Each rotor of our flying toy is turned through one reduction stage, and this is its large gear. Take the shoulder of the rotor shaft as zero, in mm, upward.

The shaft comes from below. Above its 3 mm shoulder it has a 2.4 seat, 3.6 long, with flats 2.1 apart, then runs on at 2. A fixed bearing lug of 2.1 radius starts at 3.8; the gear must pass the rotor's lift to it. Below, a half-round nest of 4.6 bore reaches up to 0.9 and holds the gear until the shaft arrives.

The nylon pinion has 8 teeth, module 0.3, 20° and a profile shift of +0.3. It stands 7.5 away and spans 1.1 to 3.9. We want 5.25 to 1.

The gear turns at up to 4,950 rpm. It carries 2 mN m in hover, 6 at stall, 0.2 N of lift and, if someone tugs the rotor, 50 N. Two per toy make 600,000 a year.

A ratio of 5.25 on 8 teeth gives 42 teeth and a pitch diameter of 12.6 mm. The profile shift is -0.3, opposite to the pinion's, which keeps the centres at 7.5 mm.

I use acetal: it runs dry against nylon, and injection moulding forms the teeth and the flatted bore in one shot. At stall a tooth carries 6/6.3 = 0.95 N, so a face of 1.5 mm is ample. It lies from 1.5 to 3 mm above the shoulder, clear of the nest and within the pinion's length.

The hub is 4.2 mm across and 3.7 mm long. That leaves 0.1 mm under the lug, and gives the lift a flat face to run on. Its bore is 0.03 mm tight on the round of the seat, while the flats have a little clearance and only turn it. A cone at the bottom guides the shaft in. Between hub and rim the web is 0.8 mm thick, which saves weight.

The part in FreeCAD (millimetres):

```python
"""Gear wheel. The shaft is pushed through it from below, up to the shoulder. Its hub carries the lift, and any pull on the rotor, to the lug above it."""

import FreeCAD as App
import Part
from FreeCAD import Vector
from math import acos, cos, pi, radians, sin, tan

CEMENT = 0.05
WHEEL_TIGHT = 0.03
LEAD_IN = 0.3
SHAFT_D = 2
MODULE = 0.3
WHEEL_TEETH = 42
SHIFT = 0.3
BACKLASH = 0.08
WHEEL_ADDENDUM = 0.9
WHEEL_L = 3.7
WHEEL_HUB = 4.2
WHEEL_RIM_AT, WHEEL_FACE, WHEEL_WEB = 1.5, 1.5, 0.8
WHEEL_SEAT_D = 2.4
WHEEL_FLATS = 2.1


def flatted_bore(d, flats, length):
    """A round bore that centres a part on its shaft, with two flats that turn it."""
    width = flats + CEMENT
    return Part.makeCylinder(d / 2, length).common(Part.makeBox(2 * d, width, length, Vector(-d, -width / 2, 0)))


def involute(teeth, shift, addendum, first):
    """A spur gear's outline, 20 degrees pressure angle and round roots, with a tooth at the angle first."""
    pressure, pitch_r = radians(20), MODULE * teeth / 2
    base, root, tip = pitch_r * cos(pressure), pitch_r + MODULE * (shift - 1.25), pitch_r + MODULE * (shift + addendum)
    thick = MODULE * (pi / 2 + 2 * shift * tan(pressure)) - BACKLASH / 2
    start = max(base, root + 0.25 * MODULE)
    radii = [start + (tip - start) * k / 4 for k in range(5)]
    halves = [thick / 2 / pitch_r + tan(pressure) - pressure - tan(a) + a for a in (acos(base / r) for r in radii)]
    polar = lambda r, a: Vector(r * cos(a), r * sin(a), 0)
    edges = []
    for k in range(teeth):
        middle, step = radians(first) + 2 * pi * k / teeth, 2 * pi / teeth
        flanks = []
        for hand in (-1, 1):
            flank = Part.BSplineCurve()
            flank.interpolate([polar(r, middle + hand * half) for r, half in zip(radii, halves)])
            flanks.append(flank.toShape())
        land = Part.LineSegment(polar(tip, middle - halves[-1]), polar(tip, middle + halves[-1])).toShape()
        gap = Part.Arc(polar(start, middle + halves[0]), polar(root, middle + step / 2), polar(start, middle + step - halves[0])).toShape()
        edges += [flanks[0], land, flanks[1], gap]
    return Part.Face(Part.Wire(edges))


def wheel_recess():
    floor = WHEEL_RIM_AT + WHEEL_WEB
    recess = Part.makeCylinder(MODULE * WHEEL_TEETH / 2 - 1.4, WHEEL_FACE - WHEEL_WEB, Vector(0, 0, floor))
    return recess.makeFillet(WHEEL_WEB / 2, [e for e in recess.Edges if abs(e.CenterOfMass.z - floor) < 0.01])


gear = involute(WHEEL_TEETH, -SHIFT, WHEEL_ADDENDUM, 180 / WHEEL_TEETH - 90)
part = gear.translated(Vector(0, 0, WHEEL_RIM_AT)).extrude(Vector(0, 0, WHEEL_FACE))
part = part.cut(wheel_recess())
part = part.fuse(Part.makeCylinder(WHEEL_HUB / 2, WHEEL_L)).removeSplitter()
hub_edges = [e for e in part.Edges if isinstance(e.Curve, Part.Circle)
             and abs(e.Curve.Radius - WHEEL_HUB / 2) < 0.01 and 0.1 < e.CenterOfMass.z < WHEEL_L - 0.1]
part = part.makeFillet(WHEEL_WEB / 3, hub_edges)
part = part.cut(flatted_bore(WHEEL_SEAT_D - WHEEL_TIGHT, WHEEL_FLATS, WHEEL_L))
part = part.cut(Part.makeCone((WHEEL_SEAT_D + LEAD_IN) / 2, SHAFT_D / 2, 2 * LEAD_IN))

result = part
Part.show(result)
```
